A hand opening in the side of a robot's arm housing is closed by a flat steel cover, 2 mm thick. This piece keeps coolant and dust out, to IP65.

- Seat on the housing: flat but left as cast, 140 × 82 mm, corners 8 mm.
- Opening, centred in it: 108 × 64 mm, corners 10 mm.
- Cover: same outline as the seat.
- Screws: four M5 on 124 × 66 mm, centred.
- The tightened cover should stand about 1 mm off the seat.
- The thin cover must not bow between its screws.
- The cover comes off for service and goes back on.

Yearly need: 1,500.

A thin cover with only four screws can't squeeze hard rubber evenly; it would bow in the middle of the long sides. Soft closed-cell foam needs little force, so I take 1.5 mm sheet. Pressed to 1 mm, it gives up a third of its thickness, which also takes up small errors in the two faces.

The outline and window follow the seat, so the foam bears on all the metal there is: 16 mm at the ends and 9 mm along the sides. The 11 mm screw holes lie outside the window's corners, with 5.6 mm of foam between hole and opening. Water that creeps down a screw still has to cross that band.

With plain 5.5 mm holes, nothing would stop the cover at 1 mm: screws tightened home would crush the foam at the corners and bow the cover. At 11 mm, the holes leave room for an M5 washer, 10 mm across and 1 mm thick, round each screw between seat and cover. The cover then comes to rest on the four washers, 1 mm off the seat. Outside each hole 2.5 mm of foam is left. I ask the cover's designer to list the four washers with its screws.

A steel-rule die cuts outline, window and holes in one stroke. The die is cheap, and the holes always sit true to the window.

CAD program (build123d, mm):

```python
"""Service gasket, not yet squeezed.

It is drawn in its place on the arm: the seat's centre is at (127, 70, 139), the long side runs along X, and the cover lies toward +Y.
"""

from collections import namedtuple
from build123d import *

X = Vector(1, 0, 0)
Y = Vector(0, 1, 0)
ADD = Mode.ADD
CUT = Mode.SUBTRACT
WASHER_HOLE = 11  # room round each screw for an M5 washer, 10 across and 1 thick, which stops the cover
ARM_SIDE = 70
SERVICE_AT, SERVICE_SIZE, SERVICE_WINDOW, SERVICE_T = Vector(127, ARM_SIDE, 139), (140, 82), (108, 64), 2
FOAM_T, FOAM_SQUEEZED = 1.5, 1  # thickness of the foam, free and under the tightened cover


def square_to(at, way):
    """The plane through a point, square to a direction."""
    across = Y if abs(way.X) > 0.99 else X
    return Plane(origin=at, x_dir=across - way * across.dot(way), z_dir=way)


def on_grid(at, way, width, height, rows=(-1, 1)):
    plane = square_to(at, way)
    return [plane.from_local_coords((i * width / 2, j * height / 2, 0)) for i in (-1, 1) for j in rows]


def panel(u0, u1, v0, v1, corner=0):
    with BuildSketch() as sketch:
        with Locations(((u0 + u1) / 2, (v0 + v1) / 2)):
            RectangleRounded(u1 - u0, v1 - v0, corner) if corner else Rectangle(u1 - u0, v1 - v0)
    return sketch.sketch


def centred(width, height, corner=0):
    return panel(-width / 2, width / 2, -height / 2, height / 2, corner)


def pad(sketch, at, way, length, mode=ADD):
    return extrude(square_to(Vector(at), way) * sketch, length, dir=way, mode=mode)


def rods(d, spots, way, length, mode=ADD):
    with Locations(*[square_to(Vector(at), way) for at in spots]):
        Cylinder(d / 2, length, align=(Align.CENTER, Align.CENTER, Align.MIN), mode=mode)


Bolts = namedtuple("Bolts", "name spots way size length grip")  # spots lie in the joint face, and way points to the heads
SERVICE_BOLTS = Bolts("service cover screws", on_grid(SERVICE_AT, Y, SERVICE_SIZE[0] - 16, SERVICE_SIZE[1] - 16), Y, 5, 12, SERVICE_T + FOAM_SQUEEZED)


def pierce(bolts, depth=10):
    rods(WASHER_HOLE, [at - bolts.way * 2 for at in bolts.spots], bolts.way, depth, CUT)


with BuildPart() as gasket:
    pad(centred(*SERVICE_SIZE, 8), SERVICE_AT, Y, FOAM_T)
    pad(centred(*SERVICE_WINDOW, 10), SERVICE_AT, Y, FOAM_T, CUT)
    pierce(SERVICE_BOLTS)

result = gasket.part
```
